Between an aluminium cylinder body and its bolted end cover, four air spaces must be sealed from each other and from outside. The cover has a groove for the seal, 1.5 mm wide and 1.2 mm deep, and its face closes metal to metal on the body.

Centre line of the groove, in mm from the middle of the bottom edge (across, up):
- circles of radius 8.5 at (±12, 15.5);
- rounded slots of radius 3 about the lines (±17.8, 29) to (±20, 29);
- straight runs joining the two circles, and each circle to the slot above it.

Air at 0.1 to 0.7 MPa, tested at 1.0, filtered and without oil, changes sides at each stroke. Temperature is 0 to 60 °C. The fitter should handle one piece, not four. 10,000 are needed a year.

Four small loose rings would be slow to lay and easy to leave out, so three straight cords tie the loops into one gasket that fits the groove one way up. Nitrile suits air and the temperature range.

The section is 1.0 mm wide and 1.5 mm high. In the 1.2 mm groove it is squeezed by 0.3 mm, or 20%. Rubber keeps its volume, so it needs room sideways: its 1.5 mm² goes into 1.8 mm² of groove, 83% full, and the metal faces can still close. The ties have the same section as the loops, so the whole gasket is one flat band of even height.

It is compression moulded and parted at one flat face, which keeps the flash line off its sides.

CAD program (OpenSCAD, mm):

```openscad
// Plain gasket.

$fn = 96;

BORE_Y = 12;
BORE_Z = 15.5;
PASSAGE_Y = 20;
PASSAGE_Z = 29;
GASKET_W = 1;
GASKET_T = 1.5;
// centre line
GASKET_BORE_R = 8.5;
GASKET_PASSAGE_R = 3;
AIR_Y = 17.8;
SIDES = [-1, 1];

// What the gasket's centre line encloses, grown all round.
module gasket_loops(grow = 0) {
    for (s = SIDES) {
        translate([s * BORE_Y, BORE_Z])
            circle(GASKET_BORE_R + grow);
        hull()
            for (across = [AIR_Y, PASSAGE_Y])
                translate([s * across, PASSAGE_Z])
                    circle(GASKET_PASSAGE_R + grow);
    }
}

module cord(a, b, width) {
    way = b - a;
    translate((a + b) / 2)
        rotate(atan2(way.y, way.x))
            square([norm(way), width], center = true);
}

// The straight cords that tie the loops into one gasket.
module gasket_links(width) {
    cord([GASKET_BORE_R - BORE_Y, BORE_Z], [BORE_Y - GASKET_BORE_R, BORE_Z], width);
    for (s = SIDES) {
        bore = [s * BORE_Y, BORE_Z];
        inlet = [s * AIR_Y, PASSAGE_Z];
        way = (inlet - bore) / norm(inlet - bore);
        cord(bore + way * GASKET_BORE_R, inlet - way * GASKET_PASSAGE_R, width);
    }
}

module gasket_band(width) {
    difference() {
        gasket_loops(width / 2);
        gasket_loops(-width / 2);
    }
    gasket_links(width);
}

linear_extrude(GASKET_T)
    gasket_band(GASKET_W);
```
